**Place:** a slot in a cleaning robot's steel shelf, through which eight wire harnesses run down from the circuit boards.

**Job:** keep the cut steel edge off the wires, and keep water spilt on the shelf from running down the slot.

- Datum: the slot's centre, on the shelf's top face
- Slot: 168 × 41, corners of 7, through 4.76 mm of steel
- The harnesses need an opening of 164 × 37.
- Under the shelf, a tie bracket lies flat against it and reaches below the slot's front edge. Nothing may stand out underneath.
- On top, cover lugs begin 90 from the centre at each end, and a bracket's foot begins 33.5 behind it.
- No load but the harnesses' side pull
- 3,000 a year

Wires mustn't touch the laser-cut edge, and a puddle on the shelf mustn't find the slot. One ABS moulding, glued in, does both.

A sleeve goes down into the slot with 0.2 mm of play all round. It stops 0.2 mm above the shelf's underside, so it clears the tie bracket.

A flange, 174 × 47 mm and 2 mm thick, rests on the shelf and carries the glue, which also closes the path under it. It ends 3 mm short of the lugs. From it a collar rises to 10 mm above the shelf; water has to stand that deep before it runs over.

The walls are 1.8 mm thick at the shelf's top face. Inside and outside lean by 1° both up and down from there, so the mould parts at the flange and the opening is never narrower than 164 × 37 mm.

CAD program (CadQuery, mm):

```python
"""Cable way liner. It covers the shelf's cut edge, and its collar keeps spilt water out of the cable way.

The origin is the robot's: the slot's centre, on the shelf's top face, lies at (0, -193.5, 254.76). The front is toward -y, and z is up.
"""

import cadquery as cq

PLATE = 4.76
SHELF_Z = 250
SHELF_TOP = SHELF_Z + PLATE
CABLE_WAY_W = 164
CABLE_WAY_Y = (-212, -175)
WAY_LINER_T = 2


def upright(sketch, z0, z1, draft=0):
    """Extrudes a figure, centred on the cable way, from z0 to z1; with draft it narrows as it goes."""
    plane = cq.Plane(
        origin=(0, sum(CABLE_WAY_Y) / 2, z0),
        xDir=(1, 0, 0),
        normal=(0, 0, 1 if z1 > z0 else -1),
    )
    return cq.Workplane(plane).placeSketch(sketch).extrude(abs(z1 - z0), taper=draft)


def cable_way(grow):
    return (
        cq.Sketch()
        .rect(CABLE_WAY_W + 2 * grow, CABLE_WAY_Y[1] - CABLE_WAY_Y[0] + 2 * grow)
        .vertices()
        .fillet(5 + grow)
        .reset()
    )


part = upright(cable_way(WAY_LINER_T + 3), SHELF_TOP, SHELF_TOP + WAY_LINER_T)
for end in (SHELF_TOP + 10, SHELF_Z + 0.2):
    part = part.union(upright(cable_way(WAY_LINER_T - 0.2), SHELF_TOP, end, draft=1))
    part = part.cut(upright(cable_way(0), SHELF_TOP, end, draft=-1))

result = part
```
